This link joins shoulder and elbow of a robot arm that hangs over a laser cutting table, among sparks and dust; 20 are needed a year. From the shoulder's centre, with x along its axis and z up, it bolts to two drive outputs that face +x: one at x = 152 (190 mm pilot, twelve M12 on 140, 57 bore), one at x = 116, z = -790 (134 pilot, twelve M8 on 100, 46 bore), and cables and a 20 mm laser lead, laid in by hand, run between the bores. They are tied to two M6 posts on the link, and an M6 stud earths it. It takes the shoulder's 3,100 N m peak, holds a 24 x 64 x 20 steel stop block at z = -166 that stands out to x = 132 and is struck sideways with 42 kN, and must stop a 32 mm sleeve (x = 86 to 130; y = -106, z = -54 from the elbow's axis at zero) 2° past -70° and +200° of turn about x.

A closed hollow box is stiff in twist and houses the cables, and sand-cast iron gives that shape without a costly tool at 20 a year. The inner and outer faces are 9 mm thick.

The stop's blow governs: 42 kN × 0.166 m = 7.0 kN m. At z = -240 the section is 69 x 156 mm outside, with a modulus of about 126,000 mm³, so the stress is about 55 MPa, low for cast iron. The stop block sits 6 mm deep in a 24 mm pad. The pocket's sides take the blow, and two M10 only keep the block from tipping.

Two lugs cast beside the elbow hub meet the sleeve at the ends of its travel. The drives bolt through webs of 16 and 14 mm, with the screws driven from open recesses on the outer side. A 38 x 440 mm window lets a hand lay the cables, but it opens the box and leaves the arm softer in twist over that length. Its milled rim, and threads in both recesses, take covers against dust. Rubber plugs shut the four 8.5 mm holes in the inner face, by which the casting is held on the mill.

The model, in build123d:

```python
"""Upper arm."""

import functools
import math
from collections import namedtuple
from build123d import *

UPPER_ARM = 790
Ring = namedtuple("Ring", "pcd count m length")  # a circle of cap screws
Reducer = namedtuple("Reducer", "flange_d flange_t body_d back front out_d in_d bore in_end case out hub cord")
LARGE_REDUCER = Reducer(256, 25, 210, 44, 42, 190, 104, 80, -49, Ring(234, 12, 10, 45), Ring(140, 12, 12, 35), Ring(92, 4, 5, 20), 3)
ELBOW_REDUCER = Reducer(185, 20, 150, 34, 36, 134, 78, 58, -39, Ring(168, 12, 8, 35), Ring(100, 12, 8, 30), Ring(68, 4, 4, 20), 3)
LEAD_IN = 0.5
TOOLING_D = 8.5
SEAL_LEAD_IN = (1.5, 2.6)  # out and deep, opening wider than a reducer's O-ring; 30 degrees, as the steepest chamfer mill cuts it
PITCH = {3: 0.5, 4: 0.7, 5: 0.8, 6: 1, 8: 1.25, 10: 1.5, 12: 1.75, 16: 2}
CLEAR = {3: 3.4, 4: 4.5, 5: 5.5, 6: 6.6, 8: 9, 10: 11, 12: 13.5, 16: 17.5}
ARM_DOG, ARM_DOG_SUNK, ARM_DOG_SCREW_SPAN = (24, 64, 20), 6, 42
ELBOW_LUGS, ELBOW_LUG_X = [[(-54, 57, 8), (-40, 66, 8), (-40, 108, 8), (-64.5, 108, 8)], [(36, 69, 8), (47.5, 61, 8), (58, 112, 8), (36, 112, 8)]], 113  # from the elbow's centre
SHOULDER_STOP_R = 166
ARM_PARTING, ARM_CHAMFER = 165, 26
ARM_ROWS = [
    (-20, 149, 192, 108), (-55, 149, 204, 106), (-88, 149, 218, 100), (-130, 149, 218, 91), (-180, 149, 218, 83), (-240, 149, 218, 78),
    (-560, 130, 218, 75), (-696, 124, 218, 74), (-712, 124, 208, 74), (-730, 124, 180, 74), (-772, 124, 170, 74),
]
ARM_ROOM_ROWS = [(-60, 172, 206, 33), (-86, 170, 206, 34), (-108, 168, 207, 56), (-125, 158, 209, 74), (-180, 158, 209, 70), (-240, 158, 209, 66), (-560, 139, 209, 62), (-686, 134, 209, 62), (-704, 134, 168, 50), (-750, 134, 166, 28)]
Hub = namedtuple("Hub", "z r inner seat floor outer room_d hole_d barrel dish")  # barrel and dish: stations (x, growth) of its outside, and of the recess round its room
SHOULDER_HUB = Hub(0, 112, 146, 152, 168, 197, 166, 80, ((180, -0.5), (187, -7), (204, -8), (208, -10), (210, -14)), ((197, 2), (200, 5), (211, 8), (232, 9)))
ELBOW_HUB = Hub(-UPPER_ARM, 77, 111, 116, 130, 174, 120, 64, ((171, -2), (177, -6), (181, -11)), ((174, 1), (182, 3), (220, 16)))
ELBOW_COVER_SCREWS = Ring(78, 3, 4, 50)
HOOD_POST = (28, -39)  # holds the arm's harness off the bore's edge, and under the head's lead
HOOD_FOOT, HOOD_SCREWS = (56, 3), (0, 90, 180)  # of the hood over the cables in the shoulder's recess: its flange's radius and thickness, and its screws' angles
ARM_PAD, ARM_PAD_Z, ARM_PAD_X, ARM_PAD_HOLES = (148, 30), -111, 230, 110
ARM_BOSS = (50, -148, 15)  # an eyebolt's seat, closed by a screw
ARM_WINDOW, ARM_WINDOW_Z, ARM_COVER_X = (38, 440), -430, 221
CABLE_COVER, CABLE_COVER_SCREWS = (76, 530, 18), (60, 160)
ARM_POST = (5, -250)
ARM_POST_X = 156
ARM_EARTH = (5, -365)
ARM_EARTH_X = 149
WAYS = {"+X": Vector(1, 0, 0), "-X": Vector(-1, 0, 0), "+Y": Vector(0, 1, 0), "-Y": Vector(0, -1, 0), "+Z": Vector(0, 0, 1), "-Z": Vector(0, 0, -1)}
Cut = namedtuple("Cut", "kind way level d depth spots")


def sign(way):
    return 1 if way[0] == "+" else -1


def point(way, level, spot=(0, 0)):
    u, v = spot
    return Vector({"X": (level, u, v), "Y": (u, level, v), "Z": (u, v, level)}[way[1]])


def facing(way, level=0, spot=(0, 0), toward=(1, 0)):
    """The plane at that spot which looks along way."""
    return Plane(origin=point(way, level, spot), x_dir=point(way, 0, toward), z_dir=WAYS[way])


def across(axis, level=0):
    """The sketch plane square to an axis whose coordinates are those of spots."""
    return facing({"X": "+X", "Y": "-Y", "Z": "+Z"}[axis], level)


def shifted(spots, by):
    return [(s[0] + by[0], s[1] + by[1], *s[2:]) for s in spots]


def polar(r, degrees):
    return r * math.cos(math.radians(degrees)), r * math.sin(math.radians(degrees))


def bearing_of(spot):
    return math.degrees(math.atan2(spot[1], spot[0]))


def circle_of(ring, centre=(0, 0), turn=0):
    return shifted([polar(ring.pcd / 2, turn + (k + 0.5) * 360 / ring.count) for k in range(ring.count)], centre)


def grid(du, dv, nu=2, nv=2, centre=(0, 0)):
    return shifted([((i - (nu - 1) / 2) * du, (k - (nv - 1) / 2) * dv) for i in range(nu) for k in range(nv)], centre)


def oblong(w, h, r, centre=(0, 0)):
    return shifted([(a * (w / 2 - r), b * (h / 2 - r), r) for a, b in ((-1, -1), (1, -1), (1, 1), (-1, 1))], centre)


def tangents(circles, grow=0):
    """For each corner of an outline: where it begins, its middle, where it ends, its centre and its radius."""
    circles = [(u, v, r + grow) for u, v, r in circles]
    out = [bearing_of((b[0] - a[0], b[1] - a[1])) - math.degrees(math.acos((a[2] - b[2]) / math.dist(a[:2], b[:2]))) for a, b in zip(circles, circles[1:] + circles[:1])]
    corners = []
    for k, (u, v, r) in enumerate(circles):
        sweep = (out[k] - out[k - 1]) % 360 - 360 * (r < 0)
        corners.append((*shifted([polar(r, out[k - 1] + sweep * f) for f in (0, 0.5, 1)], (u, v)), (u, v), r))
    return corners


def outline(circles, axis="Z", level=0, grow=0):
    with BuildSketch(across(axis, level)) as sketch:
        if len(circles) == 1:
            with Locations(circles[0][:2]):
                Circle(circles[0][2] + grow)
        else:
            corners = tangents(circles, grow)
            with BuildLine():
                for k, corner in enumerate(corners):
                    Line(corners[k - 1][2], corner[0])
                    ThreePointArc(*corner[:3])
            make_face()
    return sketch.sketch


def polygon(points, axis="Z", level=0):
    with BuildSketch(across(axis, level)) as sketch:
        with BuildLine():
            Polyline(*points, close=True)
        make_face()
    return sketch.sketch


def prism(circles, axis, start, end, grow=0, mode=Mode.ADD):
    extrude(outline(circles, axis, start, grow), end - start, dir=WAYS["+" + axis], mode=mode)


def tapered(circles, axis, *stations, mode=Mode.ADD):
    """An outline lofted through stations (level, growth): a cast form with its draft and chamfers."""
    loft([outline(circles, axis, level, grow) for level, grow in stations], ruled=True, mode=mode)


def rod(d, start, end, axis="Z", spot=(0, 0), mode=Mode.ADD):
    prism([(*spot, d / 2)], axis, start, end, mode=mode)


def turned(outside, inside=None, mode=Mode.ADD):
    inside = inside or [(0, outside[0][1]), (0, outside[-1][1])]
    revolve(polygon([*outside, *inside[::-1]], "Y"), Axis.Z, mode=mode)


def pilot_hole(kind, d, depth):
    """Diameter and depth of the drilled hole under a thread or a reamed hole."""
    return (round(d - PITCH[d], 2), depth + 3 * PITCH[d]) if "tap" in kind else (d - 0.2, depth + 2)


@functools.cache
def cutter(kind, d, depth):
    with BuildPart() as tool:
        if kind == "pocket":
            prism(oblong(*d), "Z", 0, -depth)
        elif "seat" in kind:
            out, deep = SEAL_LEAD_IN if kind == "sealed seat" else (LEAD_IN, LEAD_IN)
            turned([(d / 2, -depth), (d / 2, -deep), (d / 2 + out, 0)])
        elif kind in ("blind tap", "blind ream", "jig ream"):
            core, deep = pilot_hole(kind, d, depth)
            depth = deep - 0.2 if kind == "jig ream" else depth  # in a jig the reamer goes to the bottom
            revolve(polygon([(0, -deep - core / 2 * math.tan(math.radians(20))), (core / 2, -deep), (core / 2, -depth), (d / 2, -depth), (d / 2, 0), (0, 0)], "Y"), Axis.Z)
        elif kind == "blind drill":
            turned([(d / 2, -depth), (d / 2, 0)], [(0, -depth - d / 2 * math.tan(math.radians(31))), (0, 0)])
        else:
            rod(d, 0, -depth)
    return tool.part


def machine(cuts):
    for cut in cuts:
        tool = cutter(cut.kind, cut.d, cut.depth)
        with Locations(*[facing(cut.way, cut.level, spot) for spot in cut.spots]):
            add(tool, mode=Mode.SUBTRACT)


def tooling(way, level, depth, spots):
    """Holes for the screws that hold a large piece on the machine."""
    return Cut("drill", way, level, TOOLING_D, depth, spots)


def dog_spots(centre=(0, 0)):
    return grid(0, ARM_DOG_SCREW_SPAN, 1, 2, centre)


def dog_seat(way, level, spot, wall):
    """The pocket's sides take the blow, and the screws only keep the dog from tipping."""
    return [
        Cut("pocket", way, level, (ARM_DOG[0] + 0.4, ARM_DOG[1] + 1, 6.3), ARM_DOG_SUNK, [spot]),
        Cut("tap", way, level - sign(way) * ARM_DOG_SUNK, 10, wall - ARM_DOG_SUNK, dog_spots(spot)),
    ]


def hub_cuts(hub, reducer):
    at = [(0, hub.z)]
    return [
        Cut("seat", "-X", hub.inner, reducer.out_d, hub.seat - hub.inner, at),
        Cut("seat", "-X", hub.seat, hub.hole_d, hub.floor - hub.seat + 4, at),
        Cut("drill", "-X", hub.seat, CLEAR[reducer.out.m], hub.floor - hub.seat + 4, circle_of(reducer.out, at[0])),
        Cut("bore", "+X", hub.outer, hub.room_d, hub.outer - hub.floor, at),
    ]


SHOULDER_DOG = (0, -SHOULDER_STOP_R)
DOG_PAD, DOG_PAD_T = oblong(ARM_DOG[0] + 36, ARM_DOG[1] + 20, 12, SHOULDER_DOG), 24
CABLE_COVER_SPOTS = grid(*CABLE_COVER_SCREWS, 2, 4)
ELBOW_COVER_SPOTS = circle_of(ELBOW_COVER_SCREWS, turn=-30)
HOOD_SPOTS = [polar(HOOD_FOOT[0] - 5.5, angle) for angle in HOOD_SCREWS]
UPPER_ARM_CUTS = [
    Cut("blind tap", "+X", ELBOW_HUB.floor, 4, 9, shifted(ELBOW_COVER_SPOTS, (0, ELBOW_HUB.z))),
    Cut("blind tap", "+X", SHOULDER_HUB.floor, 4, 9, HOOD_SPOTS),
    Cut("blind tap", "+X", SHOULDER_HUB.floor, 6, 9, [HOOD_POST]),
    *hub_cuts(SHOULDER_HUB, LARGE_REDUCER),
    *hub_cuts(ELBOW_HUB, ELBOW_REDUCER),
    *dog_seat("-X", SHOULDER_HUB.inner, SHOULDER_DOG, DOG_PAD_T),
    Cut("blind tap", "+X", ARM_PAD_X, 8, 12, grid(ARM_PAD_HOLES, 0, 2, 1, (0, ARM_PAD_Z))),
    Cut("blind tap", "+X", ARM_PAD_X, 10, 14.5, [ARM_BOSS[:2]]),
    Cut("tap", "+X", ARM_COVER_X, 4, 12, shifted(CABLE_COVER_SPOTS, (0, ARM_WINDOW_Z))),
    *[cut for x, spot in ((ARM_POST_X, ARM_POST), (ARM_EARTH_X, ARM_EARTH)) for cut in (Cut("spot", "+X", x + 4, 25, 4, [spot]), Cut("tap", "-X", x - 9, 6, 9, [spot]))],
]
UPPER_ARM_TOOLING = [tooling("-X", 122, 40, grid(0, 115, 1, 4, (0, -452)))]


def arm_section(z, inner, outer, half):
    """Eight-sided, widest on the parting."""
    lean, edge = (ARM_PARTING - inner) * 0.6, min(ARM_CHAMFER, (outer - ARM_PARTING) / 2)
    side = [(inner, half - lean), (ARM_PARTING, half), (outer - edge, half - 1.5), (outer, half - 1.5 - edge)]
    return polygon([(x, -y) for x, y in side] + side[::-1], "Z", z)


def arm_room_section(z, inner, outer, half):
    edge = min(20, (outer - inner) * 0.36)
    side = [(inner, half - edge), (inner + edge, half), (outer - edge, half), (outer, half - edge)]
    return polygon([(x, -y) for x, y in side] + side[::-1], "Z", z)


def upper_arm_casting(stock=0):
    with BuildPart() as casting:
        loft([arm_section(*row) for row in ARM_ROWS], ruled=True)
        for hub in (SHOULDER_HUB, ELBOW_HUB):
            tapered([(0, hub.z, hub.r)], "X", (hub.inner - stock, -1.5), (ARM_PARTING, 0), *hub.barrel)
            tapered([(0, hub.z, hub.room_d / 2)], "X", *hub.dish, mode=Mode.SUBTRACT)
        tapered(DOG_PAD, "X", (SHOULDER_HUB.inner - stock, 0), (ARM_PARTING, 1))
        for lug in ELBOW_LUGS:
            tapered(shifted(lug, (0, ELBOW_HUB.z)), "X", (ELBOW_LUG_X, 0), (ARM_PARTING, 1))
        for form in (oblong(*ARM_PAD, 8, (0, ARM_PAD_Z)), [ARM_BOSS]):
            tapered(form, "X", (ARM_PARTING, 2), (ARM_PAD_X + stock, 0))
        tapered(oblong(*CABLE_COVER[:2], 20, (0, ARM_WINDOW_Z)), "X", (ARM_PARTING, 2), (ARM_COVER_X + stock, 0))
    return casting.part


def upper_arm_core(reach=ARM_COVER_X + 1):
    with BuildPart() as core:
        loft([arm_room_section(*row) for row in ARM_ROOM_ROWS], ruled=True)
        prism(oblong(*ARM_WINDOW, 18, (0, ARM_WINDOW_Z)), "X", 200, reach)
        tapered(DOG_PAD, "X", (SHOULDER_HUB.inner, 3), (SHOULDER_HUB.inner + DOG_PAD_T, 0), mode=Mode.SUBTRACT)
    return core.part


with BuildPart() as arm:
    add(upper_arm_casting())
    add(upper_arm_core(), mode=Mode.SUBTRACT)
    machine(UPPER_ARM_CUTS + UPPER_ARM_TOOLING)

result = arm.part
```
